Each wing of a VTOL drone carries a square boom with a lift rotor at both ends. This piece fills the space between wing and boom. 80 a year.

Datum: wing leading edge, y aft, z up.

- Above: the lower face of a NACA 2415 wing, chord 420. The piece is glued to it before the boom goes on.
- Below: a boom 40 wide with its top at z −29.
- Two 16 mm bosses come down from the wing to z −25 at y 22 and 290. M6 bolts from the boom enter them.
- At y 198 a 24 mm socket, glued into this piece, faces a plug on the boom. The plug's flange is 29 × 1, and its pins enter at a gap of 9.
- The boom has an 8 mm hole at y 228 and an M4 thread with a 9 × 0.8 flange at y 471.
- Each rotor lifts 215 N, at y −570 and 875.
- Smooth airflow ahead of and behind the wing.

One rotor alone pulls on the far bolt with 215 × 592 / 268 = 475 N. The bolt takes that straight into the wing's boss. The pylon itself mainly stands compression, through a 4 mm floor between boom and boss: the clamping, and 690 N from the boom at the near bolt.

A curved saddle with pockets and bosses suits sintered PA12, which needs no tool at 80 a year. The body is 38 mm wide with 2.5 mm side walls and is hollow between the bosses. A wedge runs 38 mm ahead of the leading edge, and a ramp ends at y 480.

The rear boss fits a round seat and locates the piece. The front seat and bolt hole are 2 mm longer than wide, so an error in the bosses' spacing does the pylon no harm. The boom's own bolt holes are round, 6.6 mm, and take up 0.6 mm of such an error at most.

A tapered pin reaches 12 mm down. It enters the boom before the 9 mm contacts do, so they meet in line. The M4 screw holds the toe.

The part in CadQuery (millimetres):

```python
"""Pylon. The saddle between a wing and its lift boom, with a wedge ahead of the leading edge and a ramp behind the trailing edge."""

import math
import cadquery as cq

SLIP = 0.4  # play of a tube or pin in a sintered bore
WING_Z = 512
ROOT = (0, 420, 63, 8.4, 2.4)  # NACA 2415
POWER_AT = (198, 9)
LIFT_Z = 463
TUBE = 40
PYLON_BOLTS_Y, PYLON_Y, PYLON_RAMP_Y, PYLON_TOE_Y, PYLON_TOE = (22, 290), (-38, 480), 422, 471, 6
PYLON_WALL, PYLON_PILOT, PYLON_LOOM_Y, PYLON_PLUG = 2.5, (228, 8, 12), POWER_AT[0], (24, 13)  # pilot: y, diameter, length
PYLON_BOSS_D = 16
PYLON_SLOT = 2  # the rear boss locates the pylon; the front boss and its bolt lie in slots this much longer than wide


def boss(y, d, z0, z1):
    """A cylinder from z0 to z1 at y."""
    return cq.Workplane("XY", origin=(0, y, z0)).circle(d / 2).extrude(z1 - z0)


def foil_point(section, s, inset=0.0):
    """A point of a NACA four-digit section; s runs from -1 (lower trailing edge) through 0 (nose) to 1 (upper)."""
    lead, chord, thick, camber, trail = section

    def point(s):
        u = s * s
        half = 5 * thick * (0.2969 * abs(s) - 0.126 * u - 0.3516 * u ** 2 + 0.2843 * u ** 3 - 0.1036 * u ** 4) + trail * u / 2
        mean = camber * (1 - ((u - 0.4) / (0.4 if u < 0.4 else 0.6)) ** 2)
        return cq.Vector(lead + u * chord, mean + math.copysign(half, s))

    along = (point(s + 1e-5) - point(s - 1e-5)).normalized() if s else cq.Vector(0, 1)
    return point(s) + cq.Vector(along.y, -along.x) * inset


def wing_body(x, inset=0.0):
    """The wing from -x to x; a positive inset shrinks it, a negative one adds room for glue."""

    def point(k):
        return foil_point(ROOT, k / 14, inset)

    def way(k):
        return (point(k + 0.01) - point(k - 0.01)) * 50

    nose = cq.Vector(0, way(0).y)
    steps = list(range(15))
    return (
        cq.Workplane("YZ")
        .spline([point(k - 14) for k in steps], tangents=[way(-14), nose], parameters=steps, scale=False)
        .spline([point(k) for k in steps], tangents=[nose, way(14)], parameters=steps, scale=False)
        .close()
        .extrude(x, both=True)
    )


PYLON_SEAT_Z = -25  # the wing's bolt bosses end here, inside the pylon
PYLON_FOOT = LIFT_Z + TUBE / 2 - WING_Z

foot, half, t = PYLON_FOOT, TUBE / 2 - 1, PYLON_WALL
(front, rear), (pilot_y, pilot, reach) = PYLON_BOLTS_Y, PYLON_PILOT
toe_seat = foot + 4

pylon = (
    cq.Workplane("YZ")
    .polyline([(PYLON_Y[0], foot), (PYLON_Y[1], foot), (PYLON_Y[1], foot + PYLON_TOE), (PYLON_RAMP_Y, -2), (4, -2), (PYLON_Y[0], foot + 4)])
    .close()
    .extrude(half, both=True)
    .cut(wing_body(50, -0.18))
)

# pockets between the bosses
pockets = [[(PYLON_Y[0] + t, foot), (front - 20, foot), (front - 20, -12), (-6, -12)]]
for y0, y1 in ((front + 12 + PYLON_SLOT / 2, PYLON_LOOM_Y - 17), (pilot_y + 7, rear - 12)):
    pockets.append([(y0, foot), (y1, foot), (y1, 0), (y0, 0)])
pockets.append([(rear + 12, foot), (PYLON_TOE_Y - 8, foot), (PYLON_TOE_Y - 8, foot + PYLON_TOE + 3), (PYLON_RAMP_Y, -2 - t),
                (ROOT[1] - 10, -2 - t), (ROOT[1] - 10, 0), (rear + 12, 0)])
for points in pockets:
    pylon = pylon.cut(cq.Workplane("YZ").polyline(points).close().extrude(half - t, both=True))

for d, floor in ((6.6, foot), (PYLON_BOSS_D + 0.3, PYLON_SEAT_Z)):
    pylon = pylon.cut(boss(rear, d, floor, 0))
    pylon = pylon.cut(cq.Workplane("XY", origin=(0, front, floor)).slot2D(d + PYLON_SLOT, d, 90).extrude(-floor))

pylon = pylon.cut(boss(PYLON_LOOM_Y, PYLON_PLUG[0] + SLIP, foot - 1, foot + 40))
pylon = pylon.cut(boss(PYLON_LOOM_Y, PYLON_PLUG[0] + 6, foot - 1, foot + 1.2))

# finds the boom before its plug does
pylon = pylon.union(
    cq.Workplane("XZ", origin=(0, pilot_y, foot))
    .polyline([(0, -reach), (1.5, -reach), (pilot / 2 - 0.2, 3 - reach), (pilot / 2 - 0.2, 0), (0, 0)])
    .close()
    .revolve(360, (0, 0, 0), (0, 1, 0))
)

pylon = pylon.cut(boss(PYLON_TOE_Y, 4.5, toe_seat - 5, toe_seat + 1))
pylon = pylon.cut(boss(PYLON_TOE_Y, 8.4, toe_seat, toe_seat + 10))
pylon = pylon.cut(boss(PYLON_TOE_Y, 10, foot - 1, foot + 1))

result = pylon
```
